The encoder at the back of a motor needs a housing that keeps out splashes and also carries a second encoder's adapter, in line with the shaft. Datum: the bracket's rear face, rearward, and the axis.

- Bracket: spigot 89.92 mm x 4 mm with an O-ring of 1.5 mm cord; four M4 threads on a radius of 39 mm at 30°, 120°, 210° and 300°.
- Inside: the encoder reaches 21.7 mm back and 32 mm out; its lead passes 38 mm out.
- Adapter: its face sits at 28 mm. It has a pilot of 39.97 mm x 4.5 mm with a like O-ring, a flange of 95 mm, and four M3 screws on a radius of 40 mm at 45°, 135°, 225° and 315°.

The cover must come off a tight O-ring without prying. Loads are light. Make 3,000 a year.

A round cup with a thick floor suits die casting in A380 at this volume. It is 96 mm across and 28 mm long, with walls of about 4 mm. The floor is 5 mm, which leaves 23 mm inside, 1.3 mm more than the encoder needs.

The 90 mm register and the 40 mm pilot bore are turned in one chucking, because together they put the second encoder in line with the shaft. Each has a counterbore 2 mm deep that squeezes its O-ring by about a seventh. At the front this thins the lip to about 2 mm, so the cover should not be dropped on its edge.

The M4 screws are countersunk into the floor, where the adapter's flange covers them. The adapter's M3 threads go right through the floor. With the adapter off, two long screws in them push against the bracket and jack the cover off. Screws in both sets of holes need sealant, since they open into the dry room.

The part in OpenSCAD (millimetres):

```openscad
// Feedback cover.

$fn = 192;
EPS = 0.01;

STOCK = 0.6;  // machining stock on the die castings
O_RING_GAP = 1.25;
O_RING_ROOM = 2;
CLEARANCE_M4 = 4.5;
COUNTERSINK_M4 = 9.4;
FLANGE = 130;
COVER_SCREW_R = 39;
COVER_SCREW_ANGLE = 30;
COVER_SPIGOT_D = 90;
COVER_SPIGOT_L = 4;
COVER_L = 28;
COVER_D = 96;
COVER_FLOOR = 5;
COVER_HOLE = 40;
ADAPTER_SCREW_R = 40;

// Closes a profile of (radius, z) points at the given radius.
function close_at(r, profile) =
    concat([[r, profile[0][1]]], profile, [[r, profile[len(profile) - 1][1]]]);

// All that lies between a bored profile and the axis.
module inside(profile) {
    polygon(close_at(0, profile));
}

// All that lies beyond a turned profile.
module outside(profile) {
    polygon(close_at(FLANGE, profile));
}

// A spigot's bore with the counterbore for its O-ring, from the mouth at z = 0 inward.
function register_bore(diameter, depth) =
    let (r = diameter / 2)
    [
        [r + O_RING_GAP + 0.3, -EPS],
        [r + O_RING_GAP + 0.3, 0],
        [r + O_RING_GAP, 0.5],
        [r + O_RING_GAP, O_RING_ROOM],
        [r, O_RING_ROOM],
        [r, depth]
    ];

COVER_BORE = register_bore(COVER_SPIGOT_D, COVER_SPIGOT_L + 0.5);
COVER_EDGE = [
    [COVER_D / 2 - 0.3, -EPS],
    [COVER_D / 2 - 0.3, 0],
    [COVER_D / 2 + 1.5, 1.8]
];
COVER_BACK_EDGE = [
    [COVER_D / 2 - 0.7, COVER_L + EPS],
    [COVER_D / 2 - 0.7, COVER_L],
    [COVER_D / 2, COVER_L - 0.7]
];
COVER_PILOT_BORE = [
    for (p = register_bore(COVER_HOLE, COVER_FLOOR + EPS)) [p[0], COVER_L - p[1]]
];

// The half section of the casting, as (radius, z).
module cover_casting() {
    room = COVER_SPIGOT_D / 2 - STOCK;
    hole = COVER_HOLE / 2 - STOCK;
    floor_z = COVER_L - COVER_FLOOR;
    difference() {
        polygon([
            [hole, -STOCK],
            [COVER_D / 2 + 0.3, -STOCK],
            [COVER_D / 2 - 0.3, COVER_L + STOCK],
            [hole - 0.4, COVER_L + STOCK],
            [hole, floor_z]
        ]);
        // the room inside, rounded where the wall meets the floor
        offset(r = 1.5) offset(delta = -1.5)
            polygon([
                [0, -STOCK],
                [room, -STOCK],
                [room - 0.8, floor_z],
                [0, floor_z]
            ]);
    }
}

module countersunk_hole(d, head_d, depth) {
    translate([0, 0, -depth])
        cylinder(h = depth + EPS, d = d, $fn = 96);
    translate([0, 0, -head_d / 2])
        cylinder(h = head_d / 2 + EPS, r1 = 0, r2 = head_d / 2 + EPS, $fn = 96);
}

difference() {
    rotate_extrude()
        difference() {
            intersection() {
                cover_casting();
                square([COVER_D, COVER_L]);
            }
            outside(COVER_EDGE);
            outside(COVER_BACK_EDGE);
            inside(COVER_BORE);
            inside(COVER_PILOT_BORE);
        }

    translate([0, 0, COVER_L]) {
        // its own screws lie under the adapter
        for (i = [0:3])
            rotate([0, 0, COVER_SCREW_ANGLE + i * 90])
                translate([COVER_SCREW_R, 0, 0])
                    countersunk_hole(CLEARANCE_M4, COUNTERSINK_M4, COVER_FLOOR + 2);

        // M3; two long screws in these threads jack the cover off its O-ring
        for (i = [0:3])
            rotate([0, 0, 45 + i * 90])
                translate([ADAPTER_SCREW_R, 0, -COVER_FLOOR - 2])
                    cylinder(h = COVER_FLOOR + 2 + EPS, d = 3, $fn = 96);
    }
}
```
